Carries one driven wheel of a toy robot and turns it from the last gear. Positions are distances x from the robot's middle plane.

- Inner bearing: a 2.7 mm bore from x = 11.4 to 14, in a plastic case.
- From x = 16.2 to 19.2 the teeth of the neighbouring gear pass 2.15 mm from the shaft's axis.
- Gear: hexagon bore 2.95 across flats from 21.2 to 27.2, opening slightly up to 35, with a round recess of 5.1 from 20 to 21.2. The gear's sleeve runs in the hull up to 35, and the case stops the gear from moving outward.
- Wheel: hexagon socket from 35.3 to 46.5, 3.1 across flats over its last 6 mm and slightly wider before, then a floor with a 2.65 hole up to 48. The track's middle is at 42.
- Beyond the floor there is room to x = 52 for a size 2 E-clip (groove 2.0 × 0.45).
- Torque 80 mN m at most; 70 N pull outward on the wheel, also at its rim of 20 mm radius; up to 53 N across it.
- The shaft must not slide in or out.
- 200,000 a year.

A 70 N pull at the wheel's rim gives 1,400 N mm. On a 3 mm section that is 1,400 / 2.65 mm³ = 530 MPa, so I use 23MnB4, hardened after forming. Torque adds only about 15 MPa.

At this volume the shaft is cold headed: the ends are extruded, the collar is upset and the hexagon is formed in the die. The clip's groove is rolled.

- A 2.5 mm journal runs in the inner bearing. The 3.5 mm shank behind it starts at 14.2, and its shoulder stops the shaft from being pushed in.
- A collar of 4.8 × 1.2 mm fills the gear's recess, so a pull on the wheel ends at the gear.
- The hexagon, 3 mm across flats, is a press fit in the gear and slides into the wheel.
- It ends at 46.5. The wheel's floor is held between this shoulder and the clip at 48.05.
- The tip is 2.5 mm, and the groove's 2 mm core sees 22 MPa at 70 N.

CAD program (CadQuery, mm):

```python
"""Drive shaft. Its z is the brief's x, the distance from the robot's middle plane. Its shoulder bears on the gearbox and its collar on the output gear, so that it can be neither pushed in nor pulled out."""

import math
import cadquery as cq

TRACK_X = 42
RIM_Z = 6
WEB_Z = (4.5, RIM_Z)
HEX, HEX_END, SHAFT_END = 3, TRACK_X + WEB_Z[0], 50  # hexagon shafts of 3 mm across flats
TIP_D, POINT, CLIP_X = 2.5, 0.3, TRACK_X + WEB_Z[1] + 0.05
CLIP_D = 2
CLIP_T = 0.4
SHANK_D = 3.5
SHAFT_COLLAR = (4.8, 1.2)
OUTPUT_WHEEL = (20, 24)
BAY_STEP = (14, 30.5)
END_PLAY = 0.2
JOURNAL_D = 2.5
JOURNAL_X = 11.4


def wheel_seat(start):
    """A shaft's hexagon, and its pointed end with the groove for the clip."""
    groove = (
        cq.Workplane("XY", origin=(0, 0, CLIP_X))
        .circle(TIP_D)
        .circle(CLIP_D / 2)
        .extrude(CLIP_T + 0.05)
    )
    return (
        cq.Workplane("XY", origin=(0, 0, start))
        .polygon(6, HEX / math.cos(math.radians(30)))
        .extrude(HEX_END - start)
        .faces(">Z")
        .workplane()
        .circle(TIP_D / 2)
        .extrude(SHAFT_END - HEX_END)
        .faces(">Z")
        .edges()
        .chamfer(POINT)
        .cut(groove)
    )


shoulder, collar = BAY_STEP[0] + END_PLAY, OUTPUT_WHEEL[0]
shaft = (
    cq.Workplane("XY", origin=(0, 0, JOURNAL_X))
    .circle(JOURNAL_D / 2)
    .extrude(shoulder - JOURNAL_X)
    .faces("<Z")
    .edges()
    .chamfer(POINT)
    .faces(">Z")
    .workplane()
    .circle(SHANK_D / 2)
    .extrude(collar - shoulder)
    .faces(">Z")
    .workplane()
    .circle(SHAFT_COLLAR[0] / 2)
    .extrude(SHAFT_COLLAR[1])
    .union(wheel_seat(collar + SHAFT_COLLAR[1]))
)

result = shaft
```
